A motor's hollow shaft slides into two bearings from above. Your part closes the stack from below: it clamps the inner rings against the shaft's shoulder and turns with them at 5,290 rpm.

Heights are from the motor's mounting face, where a flat customer plate may cover the opening, so nothing may reach below zero. The lower bearing's inner ring starts at 2.5, with a 15 mm bore and 17.9 mm outside. Its outer ring and shield stand still and mustn't be touched. The shaft ends at 3.9. It is aluminium, 14.99 mm outside with a 6.8 mm hole, solid for 6.1 mm above its end, and may be tapped. A sensor wire passes through the middle, so keep 6 mm clear.

The pull is 25 N of thrust plus up to 57 N of bearing preload. We need 1,500 a year, and the part must come off for cleaning.

The wire hole rules out one central screw, so two M2 countersunk screws sit on a 10.8 mm circle, close to the middle of the shaft's wall. The working pull on them is 82 N at most, 41 N each, which is light for M2.

The cap is turned from 7075-T6 bar, with its pilot and clamping face cut from behind before parting off. It is then drilled and countersunk in a jig, and anodised.

It lies from 0.4 to 2.5, so it turns 0.4 mm clear of the customer's plate. It is 18 mm across, and a 0.2 mm bevel brings the clamping face in to 17.6 mm, inside the 17.9 mm inner ring. A 14.9 mm pilot enters the bearing by 0.9 mm and centres the cap. It stops at 3.4, 0.5 mm short of the shaft, so the screws' force goes into the rings. The centre hole is 6.8 mm, the same as the shaft's. The 4.4 mm countersinks reach in to 3.2 mm from the axis, so they would cut 0.2 mm into a plain hole's lower edge and leave it sharp beside the sensor wire. A 0.3 mm bevel on that edge keeps the cut out of the hole's wall; the 3.8 mm screw heads still seat all round.

The part in build123d (millimetres):

```python
"""Retaining cap. Its pilot centres in the lower bearing and stays clear of the shaft's end, so the screws clamp the inner rings."""

from build123d import *

LEAD_IN = 0.3
LOWER_BEARING_Z = 2.5
THROUGH_D = 6.8
THROUGH_EDGE = 0.3  # bevel on the wire hole's lower edge, which the countersinks would cut sharp
CAP_D, CAP_Z, CAP_EDGE = 18, 0.4, 0.2
CAP_PILOT_D, CAP_PILOT_H, CAP_RELIEF = 14.9, 0.9, 0.2
SCREW_CIRCLE = 10.8
SCREW_ANGLE = 90
SINK_D = 4.4
SCREW_HOLE_D = 2.2


def half_section(points):
    """A closed (radius, height) outline, ready to revolve."""
    with BuildSketch(Plane.XZ) as section:
        with BuildLine():
            Polyline(points, close=True)
        make_face()
    return section.sketch


CAP_TOP = LOWER_BEARING_Z + CAP_PILOT_H
CAP_PROFILE = [
    (THROUGH_D / 2, CAP_Z + THROUGH_EDGE), (THROUGH_D / 2 + THROUGH_EDGE, CAP_Z), (CAP_D / 2 - CAP_EDGE, CAP_Z), (CAP_D / 2, CAP_Z + CAP_EDGE), (CAP_D / 2, LOWER_BEARING_Z - CAP_RELIEF),
    (CAP_D / 2 - CAP_RELIEF, LOWER_BEARING_Z), (CAP_PILOT_D / 2, LOWER_BEARING_Z), (CAP_PILOT_D / 2, CAP_TOP - LEAD_IN),
    (CAP_PILOT_D / 2 - LEAD_IN, CAP_TOP), (THROUGH_D / 2, CAP_TOP)]

with BuildPart() as cap:
    revolve(half_section(CAP_PROFILE), Axis.Z)
    with Locations(Plane.XY.offset(CAP_Z).reverse()):
        with PolarLocations(SCREW_CIRCLE / 2, 2, SCREW_ANGLE):
            CounterSinkHole(SCREW_HOLE_D / 2, SINK_D / 2, counter_sink_angle=90)

result = cap.part
```
